Four finger blocks have to be tied to the frame of an artificial hand by one piece, so that the fingers come off together. From the frame's top face, with x toward the palm and y toward the thumb, their M2.5 screw axes and base heights are: index (0, 33, 3.5), middle (−6, 11.5, 5.5), ring (−6, −10.5, 4.5), little (1, −31.5, −5.7). Seen from above, the blocks are turned −15°, −8°, −1.5° and 7.5°. They are 7 mm wide, the little one 5.6 mm. Behind each screw, 8.3 mm back (6.6 mm on the little finger), a cable adjuster 4 mm across hangs about 5 mm below the block, and the bar must clear it.

The frame offers an M2.5 thread in its top face at (−5.5, 23.3) and another in a lug 11.5 mm lower at (−5.5, −24.5). Between those heights its motor cradle begins at y −17.6. Each finger pulls down with 167 N up to 7 mm in front of its screw and bears a quarter of a 90 N grip, 40 mm beyond its knuckle. 100 bars a year.

The little finger sits about 10 mm lower than the rest, so the bar is stepped: a 6 mm plate on the frame's top, a 3.5 mm wall down beside the cradle with 0.2 mm of clearance, and a 6.5 mm foot on the lower lug. Milling from 6061-T6 puts all four seats in one piece at their right angles.

- **Seats:** each is a shallow groove, 0.05 mm wider than its block. The groove's walls set the finger's angle and stop it turning, so one screw per finger is enough.
- **Finger screws:** they come from below with countersunk heads, flush with the faces that lie on the frame. Under the index finger, the thinnest place, 3.5 mm remain, of which the countersink takes 1.5 mm.
- **Frame screws:** two from above, one in the plate and one in the foot. Two tendons each run through the frame from one finger to its neighbour. With the screws out and each tendon untied at one end, all four fingers lift off.

The wall's lower edge has a 1 mm chamfer to clear the frame's corner.

The model, in CadQuery:

```python
"""Knuckle bar. The frame's top face, from which the brief counts heights, lies at z = 137."""

import cadquery as cq

MOTOR_Y = -4
FRAME_TOP = 137
FRAME_SHOULDER = 125.5
CRADLE_R = 13.6
BAR_WALL, BAR_CHAMFER = MOTOR_Y - CRADLE_R - 0.2, 1
BAR_TOP, BAR_STEP_TOP, BAR_SCREWS, BAR_LIGHTENING = 143, 132, [(-5.5, -24.5), (-5.5, 23.3)], ((-6.3, 0.5), 7.5)
LITTLE = 0.8  # the little finger is the others at this size
# name: knuckle, yaw, k
FINGERS = {"index": ((0, 33, 152), -15, 1), "middle": ((-6, 11.5, 154), -8, 1),
           "ring": ((-6, -10.5, 153), -1.5, 1), "little": ((1, -31.5, 140.5), 7.5, LITTLE)}
TONGUE = 7
BLOCK_BASE = -11.5


def rounded(*corners):
    """A sketch through corners (u, v), or (u, v, radius)."""
    points = [corner[:2] for corner in corners]
    sketch = cq.Sketch().polygon(points + points[:1])
    for u, v, radius in (corner for corner in corners if len(corner) == 3):
        sketch = sketch.reset().vertices(cq.selectors.NearestToPointSelector((u, v, 0))).fillet(radius)
    return sketch.reset()


def bar_underside(k):
    return FRAME_TOP if k == 1 else FRAME_SHOULDER


def from_below(body, x, y, z):
    """The body with a place for a hole that is drilled upward from (x, y, z)."""
    plane = cq.Plane(origin=(x, y, z), xDir=(1, 0, 0), normal=(0, 0, -1))
    return body.copyWorkplane(cq.Workplane(plane)).pushPoints([(0, 0)])


top = (
    cq.Workplane("XY", origin=(0, 0, FRAME_TOP))
    .placeSketch(rounded((-12, -21.3), (-0.7, -21.3), (-0.7, 12, 20), (6.6, 36.5, 1.5), (-4, 39.8, 1.5), (-7.6, 27, 3.5), (-12, 26.5, 2)))
    .extrude(BAR_TOP - FRAME_TOP)
)
wall = (
    cq.Workplane("XY")
    .box(12 - 0.7, BAR_WALL + 21.3, FRAME_TOP - FRAME_SHOULDER, centered=False)
    .translate((-12, -21.3, FRAME_SHOULDER))
    .faces("<Z").edges(">Y").chamfer(BAR_CHAMFER)  # clears the frame's corner
)
step = (
    cq.Workplane("XY", origin=(0, 0, FRAME_SHOULDER))
    .placeSketch(rounded((-12, -21.3), (-12, -27.5, 2), (-4.1, -27.5, 2), (-2.5, -36.9, 1.5), (6, -35.4, 1.5), (4.5, -26.5, 3), (-0.7, -21.3)))
    .extrude(BAR_STEP_TOP - FRAME_SHOULDER)
)
bar = top.union(wall).union(step)

for (x, y, z), yaw, k in FINGERS.values():  # each seat turns its finger toward the middle of the palm
    seat = (
        cq.Workplane("XY")
        .box(26, TONGUE * k + 0.05, 4, centered=(True, True, False))
        .rotate((0, 0, 0), (0, 0, 1), yaw)
        .translate((x, y, z + BLOCK_BASE * k))
    )
    bar = bar.cut(seat)

for (x, y, _), _, k in FINGERS.values():
    bar = from_below(bar, x, y, bar_underside(k)).cskHole(2.7, 5.7, 90)
for (x, y), z in zip(BAR_SCREWS, (FRAME_SHOULDER, FRAME_TOP)):
    bar = from_below(bar, x, y, z).hole(2.7)
bar = from_below(bar, *BAR_LIGHTENING[0], FRAME_TOP).hole(BAR_LIGHTENING[1])

result = bar
```
